At the tip of a fruit conveyor a free-running roller returns the belt. Design the fixed axle inside it.

- Datum: the roller's middle.
- The roller is 150 mm long. Two 6202 bearings (15 x 35 x 11 mm) sit flush in its ends.
- Side plates of aluminium 5052-H32, 3 mm thick, stand with their inner faces at ±80 mm. Each has a slot 8.4 mm wide with 24 mm of travel, along which the axle is shifted to tension the belt and then held fast.
- The axle must also keep the two plates at their distance.
- Belt load up to 600 N, across the axle.
- Exposed to rain and apple juice, close to food.
- 160 a year.

Strength hardly matters here. Each bearing passes 300 N to a plate 10.5 mm away. That makes 3.2 N m, about 10 MPa in a 15 mm journal with an M8 thread in it.

Fit and corrosion decide. The bearing seats would lose their size under plating and would rust without it, so I turn the axle from 304 stainless bar.

It is 160 mm long, so its end faces butt against both plates and set their distance. Between the bearings it is 20 mm thick. The shoulders at ±64 mm locate the inner rings so that the bearings lie flush with the roller. The 15 mm journals run on to the ends with a small chamfer for pressing.

Each end has an M8 thread 16 mm deep. A bolt through the slot clamps the plate against the end face, and loosening it frees the axle to slide.

Tighten these bolts to 8 N m only. The end face is 14 mm across inside its chamfer, and beside the slot it bears on just 44 mm² of plate. The 25 N m usual for an M8 bolt of class 8.8 would press on that with about 16 kN, or 360 MPa. The aluminium yields at about 190 MPa, so the slot's edges would be crushed and the axle would no longer slide. 8 N m gives about 5 kN and 114 MPa. At a friction of 0.15 that still holds 750 N at each end, against the belt's 300 N.

The model, in CadQuery:

```python
"""Idler axle."""

import cadquery as cq

ARM_IN = 80
ARM_DRUM_L = 150
PITCH = 1.25  # ISO metric coarse, M8

IDLER_SEAT = ARM_DRUM_L / 2 - 11  # two bearings 6202


def tapped(d, depth):
    """Blind thread in the upper end, drilled three pitches deeper."""
    drill = d - PITCH
    bottom = ARM_IN - depth - 3 * PITCH
    return (
        cq.Workplane("XZ")
        .polyline([
            (0, ARM_IN),
            (d / 2, ARM_IN),
            (d / 2, ARM_IN - depth),
            (drill / 2, ARM_IN - depth),
            (drill / 2, bottom),
            (0, bottom - 0.3 * drill),
        ])
        .close()
        .revolve(360, (0, 0, 0), (0, 1, 0))
    )


half = [(0, ARM_IN), (7, ARM_IN), (7.5, ARM_IN - 0.5), (7.5, IDLER_SEAT), (10, IDLER_SEAT)]
axle = (
    cq.Workplane("XZ")
    .polyline(half + [(r, -z) for r, z in half[::-1]])
    .close()
    .revolve(360, (0, 0, 0), (0, 1, 0))
)

thread = tapped(8, 16)
axle = axle.cut(thread).cut(thread.mirror("XY"))

result = axle
```
